- The only button on a household floor robot: a thumb or toe presses it to start and stop.
- Datum: top face of the surrounding panel, heights in mm.
- Panel opening: 20.5 square, corner radius 7.25. Behind it a recess 23.6 square, with its roof at −1.4.
- Deck under the panel: top face at −4, with a hole 15 square.
- Switch under the deck: round plunger of 3.5 mm, top at −10.4, centred on the opening; 1.6 N, 0.25 mm travel.
- The cap is laid on the deck before the panel is fitted over it. It must not rattle out or jam, and a hard push must not end on the switch alone.
- 50,000 a year.

The cap has to float on its switch and still be trapped. Its face is 19.8 mm square, 0.35 mm clear of the opening all round, and stands 0.4 mm proud so that a finger finds it. A flange 22.6 mm square hides under the panel's edge with 0.4 mm of free height, so the panel never preloads the switch.

A 3.6 mm post, 9 mm long, reaches down through the deck to the plunger. The switch clicks after 0.25 mm. If a heavy push bends the board further, the flange lands on the deck after 0.9 mm and takes the load.

It is moulded in polycarbonate, which is tough enough for a 1.3 mm flange that takes such blows. The underside is hollowed to leave a 1.8 mm face, which limits sink marks. A solid post would spoil this: it is twice as thick as the face, so a sink mark would show in the middle of the button. The post is therefore cored from its tip up to the face, by a hole that narrows with its draft from 2 mm to 1.8 mm. That leaves a wall of 0.9 mm at the face, half the face's thickness, and a ring 0.7 mm wide at the tip, which presses on the flat of the plunger. The gate sits on the flange, where the panel covers it.

CAD program (build123d, mm):

```python
"""Button cap. Heights are over the floor: the panel's top face lies at TOP, and the opening's centre at x = 0, y = BUTTON_Y."""

from build123d import *

DRAFT = 0.6
TOP = 75
BUTTON_Y, BUTTON_W, BUTTON_R = 100.7, 20, 7
BUTTON_FLANGE = (71.9, 73.2)
BOARD_Z = 56
BOARD_T = 1.6
TACT_H = 7


def rect(x0, x1, y0, y1, r=0):
    with BuildSketch() as outline:
        with Locations(((x0 + x1) / 2, (y0 + y1) / 2)):
            RectangleRounded(abs(x1 - x0), abs(y1 - y0), r) if r else Rectangle(abs(x1 - x0), abs(y1 - y0))
    return outline.sketch


def discs(d, *centres):
    with BuildSketch() as outline:
        with Locations(*(centres or [(0, 0)])):
            Circle(d / 2)
    return outline.sketch


def drafted(sketch, z0, z1, draft=DRAFT):
    """Solids that rise or sink from the sketch at z0 to z1, and narrow by the draft."""
    solids = [Solid.extrude(Pos(0, 0, z0) * face, (0, 0, z1 - z0)) for face in sketch.faces()]
    neutral = Plane((0, 0, z0), z_dir=(0, 0, z1 - z0))
    return [s.draft([f for f in s.faces() if abs(f.normal_at().Z) < 0.5], neutral, draft) if draft else s for s in solids]


def pad(sketch, z0, z1, draft=DRAFT):
    add(drafted(sketch, z0, z1, draft))


def pocket(sketch, z0, z1, draft=DRAFT):
    add(drafted(sketch, z0, z1, draft), mode=Mode.SUBTRACT)


def button_outline(more=0):
    half = BUTTON_W / 2 + more
    return rect(-half, half, BUTTON_Y - half, BUTTON_Y + half, BUTTON_R + more)


low, high = BUTTON_FLANGE
with BuildPart() as cap:
    pad(button_outline(-0.1), high, TOP + 0.4, 0)
    fillet(cap.edges().group_by(Axis.Z)[-1], 0.8)
    pad(button_outline(1.3), low, high, 0)
    pocket(button_outline(-1.7), low, high + 0.4, 0)
    pad(discs(3.6, (0, BUTTON_Y)), high + 0.4, BOARD_Z + BOARD_T + TACT_H)
    pocket(discs(2, (0, BUTTON_Y)), BOARD_Z + BOARD_T + TACT_H, high + 0.4)  # cores the post, so that no sink mark shows in the face

result = cap.part
```
